Four of these uprights, 120 a year, stand at the corners of an indoor frame under a heavy stone, and each passes 12 kN from a plate on its top to a plate on its foot, 455 mm below. Measured from the centre of the foot end, with y pointing into the frame, hollow ties 150 mm square meet it 87 mm up, one on its inner y side and one on an x side. An air tank 129 mm across hangs inside it down to 108 mm; its drain valve, 35 mm towards the outside and with its tip 92 mm up, is worked by hand from the outer y side, behind a cover with M4 screws at x ±54 and 69, 87 and 105 mm up.

The tank sets the section, not the load. Hollow section 200 x 150 x 6 mm in S235 leaves 138 mm inside, 4.5 mm clear of the tank at front and back; a 140 mm tube with this wall would have 128 and foul it. The 150 mm side matches the tie that meets it, and the 200 mm side leaves 25 mm beside the other tie for a weld.

The tube is sawn to 455 mm. A hand hole of 90 x 36 mm with 10 mm corners is milled in the outer wall after welding, at the drain valve's height. The 6 mm wall gives the six M4 cover screws one and a half diameters of thread. Opposite, a 25 mm hole opens the leg into the hollow tie, so air heated by welding can pass.

At the hand hole about 3,250 mm² of steel is left, so 12 kN makes 3.7 MPa.

The part in build123d (millimetres):

```python
"""Leg. The duct in the back wall vents the leg into the side tie."""

from build123d import *

FOOT_H = 85
LEG_W = 200
LEG_L = 455
TUBE, WALL, TUBE_R, TIE_Z = 150, 6, 9, 195
PLATE_T = 23
HAND_W, HAND_H, HAND_R = 90, 36, 10
DUCT_D = 25
COVER_SCREWS = [(x, y) for x in (-54, 54) for y in (-18, 0, 18)]
LEG_Z = FOOT_H + PLATE_T
REAR = Rot(-90, 0, 0)


def tube_section(width):
    """EN 10210 hollow section."""
    with BuildSketch() as section:
        RectangleRounded(width, TUBE, TUBE_R)
        RectangleRounded(width - 2 * WALL, TUBE - 2 * WALL, TUBE_R - WALL, mode=Mode.SUBTRACT)
    return section.sketch


with BuildPart() as leg:
    extrude(tube_section(LEG_W), LEG_L)
    with BuildSketch(Plane.XZ), Locations((0, TIE_Z - LEG_Z)):
        RectangleRounded(HAND_W, HAND_H, HAND_R)
        with Locations(COVER_SCREWS):
            Circle(4 / 2)
    extrude(amount=TUBE, mode=Mode.SUBTRACT)
    with Locations(Pos(0, TUBE / 2, TIE_Z - LEG_Z) * REAR):
        Hole(DUCT_D / 2, WALL)

result = leg.part
```
